This circuit board links a USB stick to a floppy host's ribbon. In mm: x from centre, y back from the case's front.

- Leaded parts: USB socket, pins at y 14, x 0, front feet at y 5; two switches at x 17.2 and 24.9, y 6.2, each with 1 mm wide bracket legs 3.5 either side, 2.5 behind; lamps at the same x, y 11. At y 112.7, a 34-way header 43.2 wide at x −8 and a power header 10 wide at x 24. Jumpers at x 5, y 107.4; display lead at x −25, y 44.
- Case: pegs about 2.5 thick at x ±16, y 100, and x 10.4, y 9. The board slides forward past the front peg, then drops over the rear two. Clamping screws, 3 mm, at x ±25, y 20.5 and 92.
- Keep out: x below −10.5 ahead of y 12.5. Room: x ±35, y 3 to 121.
- Plugs push with up to 60 N.
- 20,000 yearly.

With connectors at both ends, one long board avoids a cable between them. I use 1.6 mm two-layer FR4, routed and drilled in panels.

The rear headers span x −29.6 to 29, which sets the width at 62 mm. The board runs from y 3.5, just ahead of the socket's feet, to y 118. Its front left corner is cut back to x −10 and y 15 to clear the keep-out.

Rear holes of 2.7 mm leave 0.1 mm round the pegs and take the plugging loads. The front peg gets an open slot of the same width, so the board can slide onto it. Screw holes are 3.5 mm, since the pegs do the locating.

The two switches' inner bracket legs are only 0.7 mm from centre to centre. Separate holes would run into each other, so they share one 2 mm hole. Corners have a 1 mm radius for the router.

The part in CadQuery (millimetres):

```python
"""Main board."""

import cadquery as cq

PLAY = 0.2
CORNER_R = 1
SCREW_X = 25
SCREW_YS = (20.5, 92)
SCREWS = [(x, y) for y in SCREW_YS for x in (-SCREW_X, SCREW_X)]
CLEAR_D = 3.5
BOARD_T = 1.6
BOARD_W = 62
BOARD_FRONT = 3.5
BOARD_REAR = 118
BOARD_STEP = (-10, 15)
PITCH = 2.54
PIN_HOLE = 1
LEAD_HOLE = 0.8
FRONT_PEG, REAR_PEGS = (10.4, 9), [(x, 100) for x in (-16, 16)]
PEG_HOLE = 2.7
USB_Y = 14
USB_PINS = [(x, 0) for x in (-3.5, -1, 1, 3.5)]
USB_LEGS, USB_LEG_HOLE = [(x, -2.71) for x in (-6.57, 6.57)], 2.3
BUTTON_X = 17.2
BUTTON_PITCH = 7.7
BUTTON_XS = (BUTTON_X, BUTTON_X + BUTTON_PITCH)
SWITCH_Y = 6.2
SWITCH_PINS, BRACKET_LEG, BRACKET_HOLE = [(-2.25, 0), (2.25, 0)], (3.5, 2.5), 1.3
OUTER_LEGS = [[(side * BRACKET_LEG[0], BRACKET_LEG[1])] for side in (-1, 1)]
INNER_LEGS, INNER_HOLE = [(BUTTON_PITCH / 2, BRACKET_LEG[1])], 2
LED_Y = 11
DATA_X = -8
DATA_WAYS = 17
DATA_NOSE = 5.3
HEADER_Y = BOARD_REAR - DATA_NOSE
POWER_X = 24
POWER_PITCH = 2.5
JUMPER_AT = (5, 107.4)
JUMPER_WAYS = 7
LEAD_PITCH = 2
LEAD_MAIN = (-25, 44)


def row(count, pitch, y=0):
    return [((k - (count - 1) / 2) * pitch, y) for k in range(count)]


def pairs(count):
    """Two rows of header pins, in the order of their numbers: pin 1 is at the right rear."""
    return [(-x, y) for x, _ in row(count, PITCH) for y in (PITCH / 2, -PITCH / 2)]


LED_PINS, POWER_PINS = row(2, PITCH), row(4, POWER_PITCH)
LEAD_PINS = [(0, x) for x, _ in row(4, LEAD_PITCH)]
DATA_PINS, JUMPER_PINS = pairs(DATA_WAYS), pairs(JUMPER_WAYS)
AT_USB = (0, USB_Y)
AT_SWITCHES = [(x, SWITCH_Y) for x in BUTTON_XS]
AT_LEDS = [(x, LED_Y) for x in BUTTON_XS]
AT_DATA, AT_POWER = (DATA_X, HEADER_Y), (POWER_X, HEADER_Y)

slot_left, slot_right = FRONT_PEG[0] - PEG_HOLE / 2, FRONT_PEG[0] + PEG_HOLE / 2
slot_end = FRONT_PEG[1] + (PEG_HOLE + PLAY) / 2

board = (
    cq.Workplane("XY")
    .polyline([
        (-BOARD_W / 2, BOARD_STEP[1]),
        BOARD_STEP,
        (BOARD_STEP[0], BOARD_FRONT),
        (slot_left, BOARD_FRONT),
        (slot_left, slot_end),
        (slot_right, slot_end),
        (slot_right, BOARD_FRONT),
        (BOARD_W / 2, BOARD_FRONT),
        (BOARD_W / 2, BOARD_REAR),
        (-BOARD_W / 2, BOARD_REAR),
    ])
    .close()
    .extrude(BOARD_T)
    .edges("|Z")
    .fillet(CORNER_R)
)

for places, pins, drill in [
    ([(0, 0)], SCREWS, CLEAR_D), ([(0, 0)], REAR_PEGS, PEG_HOLE), ([AT_SWITCHES[0]], INNER_LEGS, INNER_HOLE),
    *[([at], legs, BRACKET_HOLE) for at, legs in zip(AT_SWITCHES, OUTER_LEGS)],
    ([AT_USB], USB_PINS, PIN_HOLE), ([AT_USB], USB_LEGS, USB_LEG_HOLE),
    (AT_SWITCHES, SWITCH_PINS, PIN_HOLE), (AT_LEDS, LED_PINS, LEAD_HOLE),
    ([AT_DATA], DATA_PINS, PIN_HOLE), ([AT_POWER], POWER_PINS, PIN_HOLE),
    ([JUMPER_AT], JUMPER_PINS, PIN_HOLE), ([LEAD_MAIN], LEAD_PINS, LEAD_HOLE),
]:
    board = (
        board.faces(">Z")
        .workplane(origin=(0, 0, BOARD_T))
        .pushPoints([(x + dx, y + dy) for x, y in places for dx, dy in pins])
        .hole(drill)
    )

result = board
```
